This is the frame and upper grip of a hand-held locking clamp, used in damp and beside welding; 100,000 are needed a year. Measured in mm from the lower jaw's pivot, x rearwards and y away from the other handle, that 7.5 mm thick jaw loads its pin (6.8 mm, stepped to 6 mm at one side) with 7.5 kN, and an upper jaw's 7.8 mm tang must be fixed rigidly round a 7 mm hole at (−19.5, 11), with its heel resting at about (3, 18.7). A link's ball end, 13.5 mm across and 11 mm wide on a 4 mm bar, enters from below, slides along y = 8.5 from x = 83.5 to 122 and presses towards +y with 3.1 kN. A threaded sleeve on that axis starts at x = 126, is 15 mm long, tapers from 13.6 to 12 mm over its first 6 mm and thrusts rearwards with 5.8 kN, while a spring pulls forwards with 42 N from about (62, 11).

The ball needs a hard track, but the shape needs soft strip. I press it from 2.5 mm 16MnCr5 and case-harden it once the jaw and sleeve are brazed in.

The front is a channel 12.9 mm wide, which leaves 7.9 mm for the jaws. Its back is cut away ahead of x = −6.5 to let the upper jaw in. At the pin, the wall with the 6 mm hole bears 3.73 kN / (6 × 2.5 mm) = 250 MPa.

Further back the section becomes 18.6 mm wide with a round 13.6 mm hollow, which is the track. The edges turn in as lips 5.2 mm apart: the bar passes and the ball can't. Ahead of them the slot is 12.2 mm wide for putting the ball in.

From x = 126 to 132 the channel necks down to a 17 mm tail closed round the sleeve, so thrust wedges the sleeve tighter. A 3 mm wide tab, lanced from the back and bent in, holds the spring.

CAD program (CadQuery, mm):

```python
"""Fixed handle."""

import cadquery as cq

A = (0, 0)
D = (86.5, 8.5)  # the middle of the link's ball, on the sleeve's axis
JAW_PIN = (-19.5, 11)
PIVOT_D = 7
PIN_PLAY = 0.2
PIVOT_SEATS = (PIVOT_D - PIN_PLAY, 6)
JAW_T = 7.5
SHEET = 2.5
SIDE_PLAY = 0.2
FORK_R = 2.5
GAP = JAW_T + 2 * SIDE_PLAY  # between the cheeks, and in the fork
WIDE = GAP + 2 * SHEET
SLEEVE_D = 12
BACK_X, FLARE_X, LIP_X, NECK_X, TAIL_X, TAIL_END = -6.5, 62, 75.5, 126, 132, 141.5
BACK_Y, LIP_Y, LIP_R, SEAM = 17.8, -1.5, 6.3, 0.1
TAIL_D, BARREL_D = SLEEVE_D + 2 * SHEET, 2 * (BACK_Y - D[1])
CHANNEL = [(-40, 19.8, -28, WIDE, 4), (5, 18.7, -28, WIDE, 5.5), (45, BACK_Y, -15, 15, 7.2), (FLARE_X, BACK_Y, -8.5, 17.6, 8.6),
           *((x, BACK_Y, LIP_Y, BARREL_D, BARREL_D / 2 - 0.05) for x in (LIP_X, NECK_X))]
CHEEK = [(-33.6, 22, 0), (-30, -1, 30), (-19, -24, 24), (58, LIP_Y - 0.2, 60), (TAIL_END, LIP_Y - 0.2, 0), (TAIL_END, 22, 0)]
SLOT = [(FLARE_X, 6.1), (LIP_X - 3, 6.1), (LIP_X, 2.6), (NECK_X, 2.6), (TAIL_X, SEAM / 2), (TAIL_END, SEAM / 2)]
TAB_ROOT = (57, BACK_Y - SHEET / 2)
TAB_L = 10
TAB_W = 3
TAB_ANGLE = 50


def row_section(x, top, bottom, width, r, wall):
    z, high, low = width / 2 - wall, top - wall, bottom + wall
    r, lip_r = r - wall, LIP_R - wall
    return (
        cq.Workplane("YZ", origin=(x, 0, 0))
        .moveTo(low + lip_r, -z)
        .lineTo(high - r, -z)
        .radiusArc((high, r - z), -r)
        .lineTo(high, z - r)
        .radiusArc((high - r, z), -r)
        .lineTo(low + lip_r, z)
        .radiusArc((low, z - lip_r), -lip_r)
        .lineTo(low, lip_r - z)
        .radiusArc((low + lip_r, -z), -lip_r)
        .close()
        .val()
    )


def handle_body(wall):
    """The fixed handle's outside, or with a wall the room in it."""
    rows = [row_section(*row, wall) for row in CHANNEL]
    tail = cq.Workplane("YZ", origin=(TAIL_X, D[1], 0)).circle(TAIL_D / 2 - wall)
    neck = cq.Solid.makeLoft([rows[-1], tail.val()], True)
    return (
        cq.Workplane(obj=cq.Solid.makeLoft(rows, True))
        .union(cq.Workplane(obj=neck))
        .union(tail.extrude(TAIL_END - TAIL_X))
    )


def forked(part, x):
    """Cuts a channel's back away ahead of x, for a jaw."""
    room = (
        cq.Workplane("XY")
        .box(50, 160, GAP, centered=(False, True, True))
        .edges("|Y")
        .fillet(FORK_R)
        .translate((x - 50, 0, 0))
    )
    return part.cut(room)


cheek = (
    cq.Workplane("XY", origin=(0, 0, -WIDE))
    .polyline([(x, y) for x, y, r in CHEEK])
    .close()
    .extrude(2 * WIDE)
)
for x, y, r in CHEEK:
    if r:
        cheek = cheek.edges(cq.selectors.NearestToPointSelector((x, y, 0))).fillet(r)

# the slot, which closes to the tail's seam
slot = (
    cq.Workplane("XZ", origin=(0, D[1], 0))
    .polyline([*((x, -z) for x, z in SLOT), *SLOT[::-1]])
    .close()
    .extrude(TAIL_D)
)

# the spring's tab and the window that it leaves
window = (
    cq.Workplane("XY")
    .box(TAB_L, 2 * SHEET, TAB_W, centered=(False, True, True))
    .translate((*TAB_ROOT, 0))
)
tab = (
    cq.Workplane("XY")
    .box(TAB_L, SHEET, TAB_W, centered=(False, True, True))
    .rotate((0, 0, 0), (0, 0, 1), -TAB_ANGLE)
    .translate((*TAB_ROOT, 0))
)

handle = handle_body(0).cut(handle_body(SHEET)).intersect(cheek).cut(slot).cut(window).union(tab)

# the pivot's far wall takes the rivet's shoulder
pivot_hole = cq.Workplane("XY", origin=(0, 0, -WIDE)).moveTo(*A).circle(PIVOT_SEATS[1] / 2).extrude(2 * WIDE)
pivot_seat = cq.Workplane("XY").moveTo(*A).circle(PIVOT_SEATS[0] / 2).extrude(WIDE)
jaw_hole = cq.Workplane("XY", origin=(0, 0, -WIDE)).moveTo(*JAW_PIN).circle(PIVOT_D / 2).extrude(2 * WIDE)

result = forked(handle, BACK_X).cut(pivot_hole).cut(pivot_seat).cut(jaw_hole)
```
